Two small cranks in an air gripper each need a fixed pivot. The crank is 3 mm thick, with a 3 mm ground bore, and rocks 10.4 degrees each way, 180 times a minute, with grease only. It pushes on the pivot with up to 101 N.

The pivot lies in an aluminium body, across a slot 3.2 mm high. Its hole is reamed to 3 mm, but the last 0.5 mm before the floor is only 2.9 mm across, and some 2 mm under the set screw is opened out for its thread. From floor to set screw there is 12 mm, with the slot in the middle. It must push in by hand and come out again with a punch from below. Quantity: 8,000 a year.

The crank runs directly on this shaft, so it needs a hard, smooth surface: 420 stainless, turned from drawn bar, hardened and ground centreless.

I grind it to 2.97, which slides into the reamed hole and gives the crank a running fit. It is 12 long, the whole depth between floor and set screw, so it cannot shift endwise. The reamed hole holds it for about 2 mm on the set screw's side of the slot, and for more on the other. Bending is low: 101 × 3.2 / 4 / 2.57 = 31 MPa.

Each end tapers by 0.2 on the radius over 0.7 mm. Without that taper the shaft would catch on the 2.9 step and never reach the floor. Tapering both ends means it can go in either way up, and the taper also leads it through the crank's bore.

The part in build123d (millimetres):

```python
"""Lever shaft."""

from build123d import *

SHAFT_D = 2.97
SHAFT_L = 12
SHAFT_TAPER_L, SHAFT_TAPER = 0.7, 0.2  # the end passes the unreamed step and seats on the floor

radius = SHAFT_D / 2
with BuildPart() as shaft:
    with BuildSketch(Plane.XZ):
        Polygon((0, 0), (radius - SHAFT_TAPER, 0), (radius, SHAFT_TAPER_L), (radius, SHAFT_L - SHAFT_TAPER_L),
                (radius - SHAFT_TAPER, SHAFT_L), (0, SHAFT_L), align=None)
    revolve(axis=Axis.Z)

result = shaft.part
```
